A tile cutter's steel lever ends in a hand grip with a soft outside. This part is the firm inside of that grip. Lengths are from the end that faces the machine.

- The lever is a 14 mm bar, knurled where it is gripped, and reaches 98 mm into the part.
- The hand presses across the grip with up to 490 N. It also twists the grip to clamp and release a tool, so the part must not turn or creep off.
- A soft elastomer skin is moulded over it afterwards. The skin needs firm edges to end against and must not peel.
- Outline of the finished grip: 124 mm long, 22 mm across at the start and 31.6 mm at the widest.
- The far end must be closed over the bar.
- Wet hands, dust, knocks; 4,000 a year.

Polypropylene is tough and cheap, and a suitable TPE bonds to it in the mould, so the skin needs no glue. The steel bar takes the bending; the core only has to hold on to it. Its bore is finished to 13.97 mm, a press fit on the knurl, and is 100 mm deep, 2 mm more than the bar needs.

Under the skin the core is a plain 20 mm cylinder with 3 mm walls round the bar. At both ends it swells to the full outline, and these steps are the edges where the skin stops: a wavy one 25 to 28 mm from the start and a straight one at 116 mm. The collar at the start would be nearly 6 mm thick round the bar and could sink as it cools. I widen the bore there to 17.5 mm for 21 mm, which leaves about 4 mm over most of the collar. Its last 4 to 7 mm, up to the wavy step, stay about 5 mm thick and could still sink a little. The far end is closed by a 3.5 mm wall. Between the straight step and that wall the plastic is 6 to 8 mm thick round the hole, and could sink too.

CAD program (FreeCAD, mm):

```python
"""Grip core."""

import FreeCAD as App
import Part
from FreeCAD import Vector
from math import atan2, cos, radians, sin, tan

DRAFT = 2
LEVER_D = 14
GRIP_L = 124
GRIP_BORE_L = 100
CORE_D = 20
GRIP_FIT = 0.03
GRIP = [(0, 11), (14, 12.7), (27, 11.7), (34, 11.6), (47, 13.5), (80, 15.8), (110, 15), (120, 12)]  # length, radius
SKIN_FROM, SKIN_WAVE, SKIN_TO = 22, 6, 116

X = Vector(1, 0, 0)


def slope(degrees):
    return tan(radians(degrees))


def post(x, d, height, draft):
    """A round boss or core pin along the grip from x, narrowing by draft."""
    return Part.makeCone(
        d / 2,
        d / 2 - abs(height) * slope(draft),
        abs(height),
        Vector(x, 0, 0),
        Vector(1 if height > 0 else -1, 0, 0),
    )


def grip_body():
    """Along x, from the lever's end of it."""
    # the round end is a sphere centred on the axis
    x, y = GRIP[-1]
    r = ((GRIP_L - x) ** 2 + y**2) / (2 * (GRIP_L - x))
    centre = GRIP_L - r
    half = atan2(y, x - centre) / 2

    points = [Vector(px, py, 0) for px, py in GRIP]
    start, end = Vector(0, 0, 0), Vector(GRIP_L, 0, 0)
    side = Part.BSplineCurve()
    side.interpolate(points)
    tip = Part.Arc(points[-1], Vector(centre + r * cos(half), r * sin(half), 0), end)
    profile = Part.Wire([
        Part.makeLine(start, points[0]),
        side.toShape(),
        tip.toShape(),
        Part.makeLine(end, start),
    ])
    return Part.Face(profile).revolve(start, X, 360)


def skin_zone():
    """Where the soft skin lies round the core."""
    h = 20
    inset = h * slope(DRAFT)

    # a block with its far end drafted both ways from the middle
    block = Part.Face(Part.makePolygon([
        Vector(0, -h, -h),
        Vector(SKIN_TO, -h, -h),
        Vector(SKIN_TO - inset, -h, 0),
        Vector(SKIN_TO, -h, h),
        Vector(0, -h, h),
        Vector(0, -h, -h),
    ])).extrude(Vector(0, 2 * h, 0))

    # the curved near end, drafted likewise, is round about an upright axis
    r = (h**2 + (2 * SKIN_WAVE) ** 2) / (4 * SKIN_WAVE)
    centre = SKIN_FROM + SKIN_WAVE - r
    wave = Part.Face(Part.makePolygon([
        Vector(centre, 0, -h),
        Vector(centre - r, 0, -h),
        Vector(centre - r - inset, 0, 0),
        Vector(centre - r, 0, h),
        Vector(centre, 0, h),
        Vector(centre, 0, -h),
    ])).revolve(Vector(centre, 0, 0), Vector(0, 0, 1), 360)

    return block.cut(wave).cut(Part.makeCylinder(CORE_D / 2, GRIP_L, Vector(0, 0, 0), X))


machined = True

core = (
    grip_body()
    .cut(skin_zone())
    .cut(post(0, LEVER_D + 3.5, SKIN_FROM - 1, 1))
    .cut(post(GRIP_L - 3.5, 11.7, 3.5 - GRIP_L, -0.55))
)
if machined:
    core = (
        core
        .cut(Part.makeCylinder((LEVER_D - GRIP_FIT) / 2, GRIP_BORE_L, Vector(0, 0, 0), X))
        .cut(post(GRIP_BORE_L, LEVER_D - 0.5, 1, 59))
    )

result = core.removeSplitter()
Part.show(result)
```
